In a toy's battery well, AA cells lie side by side with their axes 14.7 mm apart, and this part joins the plus end of one cell to the minus end of the next, at 0.5 A running and 1.3 A for an instant at the start. It is pushed into a slot of the ABS well, 14.6 mm deep, 0.4 mm wide and 24.2 mm long at its floor and 0.66 by 24.46 mm at its mouth, which starts 4.25 mm before the plus cell's axis and runs past the other; both axes lie 7.25 mm above its floor, and the well's end wall, open from 3.1 mm before the plus cell's axis to 4.1 mm past the other, stands 0.9 mm nearer the cells than the slot at the height of the axes. A coil spring, 5 mm outside, of 0.5 mm wire and pressing with up to 7 N, must stay on the part at the minus cell when the well is empty, a reversed cell must make no contact at the plus end, and 200,000 are needed a year.

The part has to conduct, stay in its slot and carry a spring, so I stamp it in one piece from 0.3 mm DC01 steel and nickel-plate it against corrosion.

For the plus end I press up a pad 0.5 mm high and 4 mm across its top. Its top stays 0.4 to 0.6 mm behind the well's wall. A cell's pip reaches it, but the flat end of a reversed cell stops on the wall, which stands on one side of the pad only, so this needs a test.

For the minus end I draw a collar 3.8 mm across and 0.7 mm high. The spring is 4 mm inside, which leaves 0.1 mm all round for solder. The soldered end coil keeps the spring on the plate.

The plate is 23.7 by 14.5 mm, so its lower edge rests on the slot's floor with both contact points on the cells' axes. Two barbs on each short edge stand 0.4 mm out and make it 24.5 mm long, so they bite into the ends of the slot. As it widens toward its mouth, the lower barbs bite 0.12 mm at each end and the upper ones only 0.05 mm, so a pull test in moulded wells must show that the plate stays when cells are taken out.

CAD program (FreeCAD, mm):

```python
"""Bridge contact."""

import FreeCAD as App
import Part
from FreeCAD import Vector
from math import radians, tan

CELL_PITCH = 14.7
CONTACT_T = 0.3
CONTACT_H = 14.5
BARB = (0.4, 1.2, 4)
PLUS_W, MINUS_W, PLUS_PAD_D, PLUS_PAD_H = 8, 10, 4, 0.5  # the pad lies 0.4 to 0.6 behind the well's wall, in a gap meant for the pip alone
CELL_SPRING_D = 5
CELL_SPRING_WIRE = 0.5
COLLAR_H = 0.7


def peg(at, d, length, draft=1.0):
    """A round post or core pin: d across at its start, narrowing by the draft."""
    if not draft:
        return Part.makeCylinder(d / 2, length, Vector(*at))
    return Part.makeCone(d / 2, d / 2 - length * tan(radians(draft)), length, Vector(*at))


def contact_outline(low, high):
    """A plate from y = low to high, with the cell's axis at x = 0 and the well's floor toward -x. The barbs on its edges bite into the well."""
    (out, long, off), half = BARB, CONTACT_H / 2
    barbs = [(x + along, rise) for x in (-off, off) for along, rise in ((-long, 0), (0, out), (long, 0))]
    edge = lambda y, s: [Vector(s * x, y - s * rise, 0) for x, rise in ((-half, 0), *barbs, (half, 0))]
    return edge(low, 1) + edge(high, -1)


SOLDER_GAP = 0.1
COLLAR_D = CELL_SPRING_D - 2 * (CELL_SPRING_WIRE + SOLDER_GAP)  # it centres the spring, whose end coil is soldered round it


def make_bridge_contact():
    t = CONTACT_T
    points = contact_outline(-PLUS_W / 2, CELL_PITCH + MINUS_W / 2)
    plate = Part.Face(Part.makePolygon(points + points[:1])).extrude(Vector(0, 0, t))

    # the pad for a plus end
    pad_d = PLUS_PAD_D + 2 * PLUS_PAD_H
    plate = plate.fuse(peg((0, 0, t), pad_d, PLUS_PAD_H, 45))
    plate = plate.cut(peg((0, 0, 0), pad_d, PLUS_PAD_H, 45))

    # the collar for a spring
    plate = plate.fuse(peg((0, CELL_PITCH, t), COLLAR_D, COLLAR_H, 0))
    plate = plate.cut(peg((0, CELL_PITCH, 0), COLLAR_D - t, t + COLLAR_H, 0))
    return plate.removeSplitter()


result = make_bridge_contact()
Part.show(result)
```
